The sliding bed of a dough belt hangs between two sheet-metal walls. Eight of these parts hold it off them and take its screws.
- From wall to bed plate there are 25 mm, of which 2 mm is normally filled by shims. A shim has a slot 11 mm wide for the screw, open at the bottom.
- The bed plate is 6 mm stainless steel 304, with a 12.2 mm hole for this part, which stays on the bed for good.
- An M8 screw comes from outside through the wall: at six places through a slot 9 mm wide and 15 mm high, at two through a 9 mm hole.
- Bed, belt and dough weigh about 1500 N. The loaded belt also pulls the bed toward the tail with 1600 N: 1000 N in its upper run and 600 N in its lower one. Together that makes 2200 N. Shared unevenly, that is up to 660 N on one part, square to the screw.
- Flour and damp cleaning. The yearly need is 240.

At 240 a year this is a job for bar in a lathe: stainless 304, 20 mm bright bar, which welds to the stainless bed without a filler change.

The body is 23 mm long, the 25 mm gap less its normal 2 mm of shims. Its end face, 19 mm across inside the chamfer, leaves 4 mm of land on each side of the shim's 11 mm slot, or 5 mm beside the wall's 9 mm slot where no shim is needed. A 12 mm pilot finds the hole in the bed plate, so the welder needs no measuring. The pilot is 5 mm long in a 6 mm plate, which leaves a 1 mm recess for the weld.

The M8 thread starts at the wall end and is 18 mm deep. The drilled hole stops inside the pilot, so the bed's side stays closed and no flour gets into the thread from there. At the wall end a little can still reach the screw through the shim's open slot.

CAD program (build123d, mm):

```python
"""Bed spacer."""

from collections import namedtuple
from math import radians, tan
from build123d import *

INNER = 1000  # from the machine's middle to each wall
SHIM_T = 2
BED_W = 1950
CHEEK_T = 6
SPACER_D = 20
SPACER_PILOT = 12
PITCH = {3: 0.5, 4: 0.7, 5: 0.8, 6: 1, 8: 1.25, 10: 1.5, 16: 2}
REAMING = 0.25  # what the drill leaves for the reamer
X = Vector(1, 0, 0)
Z = Vector(0, 0, 1)
BASE = (Align.CENTER, Align.CENTER, Align.MIN)


def at(point, z_dir=Z, x_dir=None):
    """A place whose z axis points along z_dir."""
    return Location(Plane(point, x_dir=x_dir or (X if abs(Vector(z_dir).X) < 0.9 else Z), z_dir=z_dir))


SPACER = [(SPACER_D, INNER - SHIM_T - BED_W / 2), (SPACER_PILOT, CHEEK_T - 1)]
Drilled = namedtuple("Drilled", "at along d depth thread reamed", defaults=[0, 0])


def tap_drill(d):
    return round(d - PITCH[d], 1)


def blind(point, along, d, thread):
    """A blind thread, drilled four pitches deeper."""
    return Drilled(tuple(point), tuple(along), d, thread + round(4 * PITCH[d]), thread)


SPACER_HOLE = blind((0, 0, 0), Z, 8, 18)


def drill(holes):
    """Drills, reams and taps; a blind thread ends in the drill's point."""
    for hole in holes:
        with Locations(at(hole.at, hole.along)):
            Cylinder(hole.d / 2, hole.thread or hole.reamed or hole.depth, align=BASE, mode=Mode.SUBTRACT)
        if hole.reamed or 0 < hole.thread < hole.depth:
            core = (hole.d - REAMING if hole.reamed else tap_drill(hole.d)) / 2
            with Locations(at(hole.at, hole.along)):
                Cylinder(core, hole.depth, align=BASE, mode=Mode.SUBTRACT)
                with Locations((0, 0, hole.depth)):
                    Cone(core, 0, core / tan(radians(59)), align=BASE, mode=Mode.SUBTRACT)


def stepped(steps, edge=1):
    """Radius and height along a stepped shaft, with a chamfer on each outer corner."""
    points, z = [], 0
    for k, (d, step) in enumerate(steps):
        before, after = steps[k - 1][0] if k else 0, steps[k + 1][0] if k + 1 < len(steps) else 0
        points += [(d / 2 - edge, z), (d / 2, z + edge)] if d > before else [(d / 2, z)]
        z += step
        points += [(d / 2, z - edge), (d / 2 - edge, z)] if d > after else [(d / 2, z)]
    return points


def turn(points, mode=Mode.ADD):
    """Revolves an outline of radius and height about z; it is closed along the axis."""
    ends = [(0, z) for r, z in (points[-1], points[0]) if r]
    with BuildSketch(Plane.XZ) as half:
        with BuildLine():
            Polyline(*points, *ends, close=True)
        make_face()
    revolve(half.sketch, Axis.Z, mode=mode)


with BuildPart() as spacer:
    turn(stepped(SPACER, 0.5))
    drill([SPACER_HOLE])

result = spacer.part
```
